Background: an operator slides wooden rails into a sloping fixture until their ends meet a fence at the side. This is that fence.

- Datum: middle of its length, along the slope.
- It lies on 8 mm plates over a 40 mm slotted post, and is held to that post by M8 screws at -599, -393, -51, 296 and 476 mm.
- Rail ends are 25 mm high, from the plates up. They meet it 20 mm from the post's centreline, pushed by hand with up to 200 N.
- On top, 40 mm above the plates, it carries two board guides at -183 and 150 mm and a tie-down strap at ±627.5 mm. All use M8 and need adjusting along the slope.
- Wood dust; hands touch it daily.
- 24 a year.

The guides and straps have to slide along the top, which asks for a slot over the whole length. A 40 x 40 mm slotted profile in 6063 brings that slot and the right height, and its side face lands 20 mm from the centreline where the rails must stop. No surface needs machining.

It is sawn to 1,340 mm, 42.5 mm past each strap's screw. Five 9 mm holes go through from top to bottom. The M8 heads, 14 mm across, bridge the 10 mm slot mouth and clamp fence, plate and post in one stack.

The largest gap between screws is 347 mm, short for a hand's push. The sawn ends are broken 0.3 mm, because hands pass them all day.

CAD program (CadQuery, mm):

```python
"""Side stop."""

import cadquery as cq

CLEAR = {4: 4.5, 5: 5.5, 6: 6.6, 8: 9, 10: 11, 12: 13.5, 16: 17.5, 20: 22}
EDGE_BREAK = 0.3
TABLE_W = 1300
MID = TABLE_W / 2
SLOT_MOUTH, SLOT_LIP, SLOT_ROOM, SLOT_DEPTH, CORE_D = 10, 4.5, 20, 13, 8.5  # slot 10, for M8 T-nuts
UPRIGHT = 40
UPRIGHT_L = 1340
BAR = 22
ROWS = [(62, 1), (268, 1), (935, -1), (1115, -1)]  # each rail's stop face, and the side on which its clamp stands
BOARD_Y = 599


def slotted(size, length):
    """T-slot profile along X, with its ends' outlines chamfered."""
    half = [(SLOT_MOUTH / 2, 0), (SLOT_MOUTH / 2, -SLOT_LIP), (SLOT_ROOM / 2, -SLOT_LIP), (SLOT_ROOM / 2, -7.5), (4.5, -SLOT_DEPTH)]
    end = cq.Workplane("YZ", origin=(-length / 2, 0, 0))
    slot = (
        end.polyline([(u, size / 2 + v) for u, v in half[::-1] + [(-u, v) for u, v in half]])
        .close()
        .extrude(length)
    )
    body = end.rect(size, size).extrude(length).edges("|X").fillet(3)
    for turn in (0, 90, 180, 270):
        body = body.cut(slot.rotate((0, 0, 0), (1, 0, 0), turn))
    body = body.faces("<X or >X").edges().chamfer(EDGE_BREAK)
    return body.cut(end.circle(CORE_D / 2).extrude(length))


def row_screw_y():
    return [y - side * BAR / 2 for y, side in ROWS] + [BOARD_Y]


screw_holes = (
    cq.Workplane("XY", origin=(0, 0, -UPRIGHT / 2))
    .pushPoints([(y - MID, 0) for y in row_screw_y()])
    .circle(CLEAR[8] / 2)
    .extrude(UPRIGHT)
)

result = slotted(UPRIGHT, UPRIGHT_L).cut(screw_holes)
```
